- Carries the front of a cloth seat, and joins the two arms of a folding chair so that they swing together.
- Across the chair, measured from its middle: seat cloth out to 187 mm; outer legs from 195 to 217 mm, with 22 mm bores in which the rail turns; arms from 219 to 241 mm, with 19 mm bores, fixed to the rail. A 1 mm washer with a 22 mm bore lies between leg and arm.
- Chair open: the seat slopes 4° down to the rear, and the arms rise 12° forward of vertical.
- The cloth wraps right round the rail and slides on it.
- Worst load: 1,600 N down and a pull of 1,930 N along the seat together, spread over the cloth's width.
- 300 a year, for outdoor use in dry weather.

The pull along the seat is larger than the weight, so the rail is deeper that way: an oak strip 42 mm along the seat and 24 mm thick. Bending is 109 Nm rearward and 90 Nm down. Over 5,050 and 3,085 mm³ that gives 22 and 29 MPa, so 51 MPa at most. The strip's edges are fully round, because the cloth bends and slides over them.

A round-edged strip is cheap to mould, and only its ends go on the lathe. The journals are 21.5 mm, which fits within the 24 mm thickness and leaves 0.5 mm of play in the legs. The strip's shoulders stop 1 mm short of each leg.

The journal ends at the arm's face, and an 18.9 mm tenon goes through the arm. It is glued, then cross-drilled 5.1 mm for a rivet square to the arm. With the flat lying along the seat, that hole comes out 16° from the flat.

The part in FreeCAD (millimetres):

```python
"""Front rail."""

from math import atan2, degrees
import FreeCAD as App
import Part
from FreeCAD import Vector

SIDES = (-1, 1)
STOCK, SIDE_GAP, SIDE_PLAY = 22, 2, 1
INNER_X = 182
OUTER_X = INNER_X + STOCK + SIDE_GAP
ARM_X = OUTER_X + STOCK + SIDE_GAP
BEARING = 22
BORE = 19
RUN_PLAY, GLUE_PLAY, LEAD_IN = 0.5, 0.1, 1
RAIL_WIDTH = 42
RAIL_THICK = 24
FRONT_AXIS = Vector(-179, 350, 0)
REAR_AXIS = Vector(227.5, 320.5, 0)
ARM_SLOPE = 102
RIVET_HOLE = 5.1


def heading(way):
    return degrees(atan2(way.y, way.x))


SEAT_SLOPE = heading(REAR_AXIS - FRONT_AXIS)


def pin_profile(fixed_x, bore, journal=False):
    """(x, radius) from the shoulder to the end of a tenon in the member at fixed_x; a journal turns in the member inside that one."""
    start, end, r = fixed_x - STOCK / 2, fixed_x + STOCK / 2, (bore - GLUE_PLAY) / 2
    running = [(x, (BEARING - RUN_PLAY) / 2) for x in (start - SIDE_GAP - STOCK - SIDE_PLAY, start) if journal]
    return running + [(start, r), (end - LEAD_IN, r), (end, r - LEAD_IN)]


FRONT_RAIL_PIN = pin_profile(ARM_X, BORE, journal=True)
FRONT_RIVET_ANGLE = ARM_SLOPE - 90 - SEAT_SLOPE  # to the front rail's flat


def pins(pin, rivet_angle=0):
    """Both ends of a rung or rail on one core along x, each with a cross hole for its rivet."""
    end = pin[-1][0]
    outline = [(-end, 0), (end, 0), *pin[:0:-1], *[(-x, r) for x, r in pin[1:]], (-end, 0)]
    profile = Part.Face(Part.makePolygon([Vector(x, r, 0) for x, r in outline]))
    core = profile.revolve(Vector(0, 0, 0), Vector(1, 0, 0), 360)
    rivets = [
        Part.makeCylinder(
            RIVET_HOLE / 2, 2 * BORE, Vector(side * (end - STOCK / 2), -BORE, 0), Vector(0, 1, 0)
        ).rotated(Vector(0, 0, 0), Vector(1, 0, 0), rivet_angle)
        for side in SIDES
    ]
    return core.cut(rivets)


def slot_bar(width, thick, half_length):
    """Bar along x with rounded edges, centred on the origin."""
    x, y, r = -half_length, (width - thick) / 2, thick / 2
    a, b, c, d = Vector(x, -y, -r), Vector(x, y, -r), Vector(x, y, r), Vector(x, -y, r)
    outline = Part.Wire([
        Part.LineSegment(a, b).toShape(),
        Part.Arc(b, Vector(x, y + r, 0), c).toShape(),
        Part.LineSegment(c, d).toShape(),
        Part.Arc(d, Vector(x, -y - r, 0), a).toShape(),
    ])
    return Part.Face(outline).extrude(Vector(2 * half_length, 0, 0))


pin = FRONT_RAIL_PIN
rivet_angle = FRONT_RIVET_ANGLE

bar = slot_bar(RAIL_WIDTH, RAIL_THICK, pin[0][0]).fuse(pins(pin, rivet_angle)).removeSplitter()

result = bar
Part.show(result)
```
